Closes the small water tank in a mopping robot and connects its hoses. Origin: the tank's middle in plan, at the height of its rim.

- Tank: polypropylene, 75 x 34 mm outside with 6 mm corners, 1.8 mm walls, inner floor at -38.2. The joint must stay tight for life.
- Two screw posts at (±43, 3), tops level with the rim, for 2.9 mm screws. They hold the tank down through this part.
- Hose to the pump at (-24, 0); it must draw nearly all the water.
- Hose for air and overflow at (-6, -8): a station fills the tank until water comes out here.
- Both hoses are silicone, 2.5 mm inside. A deck lies 20 mm above the rim.
- Water with cleaner. 200,000 a year.

A joint that is tight for life is best welded, and polypropylene welds to the tank's own material, so the lid is PP too. With only a flat plate on the tank's flat rim, an ultrasonic weld has no edge to melt first, and the joint can't be relied on to seal. A pointed ridge alone wouldn't make it tight for life, as polypropylene is partly crystalline and its melt sets before it has spread. So the lid has a shear joint: under the plate runs a step all round, 0.4 mm larger on each side than the tank's inside and 2.3 mm deep, 1.25 times the tank's wall. Below the step a rib, 2 mm deep, fits inside the tank's wall with 0.1 mm of play. The rib centres the lid and leads the step in, and the step melts its way down the wall, which the welding fixture must back from outside, until the plate meets the rim.

The plate is 2 mm thick. Two ears, 95 mm across in all, reach over the posts and take the screws, so the tank itself needs no feet.

A dip tube hangs from the lid to 1.7 mm above the tank's floor. What it can't reach is about 71 x 30 x 1.7 mm = 3.6 ml. Moulding it on saves a separate tube and a joint.

On top stand two nipples, 3.4 mm thick and 5 high, over which the 2.5 mm hoses stretch tight. Each has a 1.5 mm bore. Everything points up or down, so the mould has two plates and no slides.

The model, in CadQuery:

```python
"""Tank lid. The brief's origin, the tank's middle at its rim, lies at (0, -138, 62) here."""

import math
import cadquery as cq

DRAFT = 0.6
THIN = 2
LEAD_IN = 0.3
CLEAR = 3.2


def both(x, y):
    return [(x, y), (-x, y)]


TANK_HALF, TANK_Y, TANK_Z, TANK_SCREWS, TANK_OUTLET = 37.5, (-155, -121), (22, 62), both(43, -135), (-24, -138)
TANK_VENT = (-6, -146)


def tank_block(inset, z0, z1):
    """The tank's outline, less the inset, at z0; it leans in towards z1."""
    outline = (
        cq.Sketch()
        .rect(2 * (TANK_HALF - inset), TANK_Y[1] - TANK_Y[0] - 2 * inset)
        .vertices()
        .fillet(6 - inset)
    )
    return (
        cq.Workplane("XY", origin=(0, sum(TANK_Y) / 2, z0))
        .placeSketch(outline)
        .extrude(z1 - z0, taper=DRAFT)
    )


def pegs(spots, d, z0, z1, lean=DRAFT, tip=0):
    """Round pegs, of diameter d at z0, with a chamfer of tip at z1."""
    r, way = d / 2 - abs(z1 - z0) * math.tan(math.radians(lean)), math.copysign(1, z1 - z0)
    end = [(r, z1 - way * tip), (r - tip, z1)] if tip else [(r, z1)]
    peg = (
        cq.Workplane("XZ")
        .polyline([(0, z0), (d / 2, z0), *end, (0, z1)])
        .close()
        .revolve(360, (0, 0, 0), (0, 1, 0))
    )
    return cq.Workplane("XY").pushPoints(spots).eachpoint(peg.val())


under, top = TANK_Z[1], TANK_Z[1] + THIN

ears = (
    cq.Workplane("XY", origin=(0, TANK_SCREWS[0][1], under))
    .slot2D(2 * TANK_SCREWS[0][0] + 9, 11)
    .extrude(THIN, taper=DRAFT)
)

result = (
    tank_block(0, under, top)
    .union(ears)
    .union(tank_block(1.4, under, under - 2.3))  # shear joint: 0.4 larger than the tank's inside, it melts its way down the wall
    .union(tank_block(1.9, under, under - 4.3))  # rib that leads it in
    .cut(tank_block(3.2, under - 4.3, under))
    .cut(pegs(TANK_SCREWS, CLEAR, under, top, 0))
    .union(pegs([TANK_OUTLET], 6.4, under, TANK_Z[0] + 3.5))  # dip tube
    .union(pegs([TANK_OUTLET, TANK_VENT], 3.4, top, top + 5, 2, LEAD_IN))
    .cut(pegs([TANK_OUTLET], 3.8, TANK_Z[0] + 3.5, under))
    .cut(pegs([TANK_OUTLET, TANK_VENT], 1.5, under, top + 5))  # the vent is the overflow too
)
```
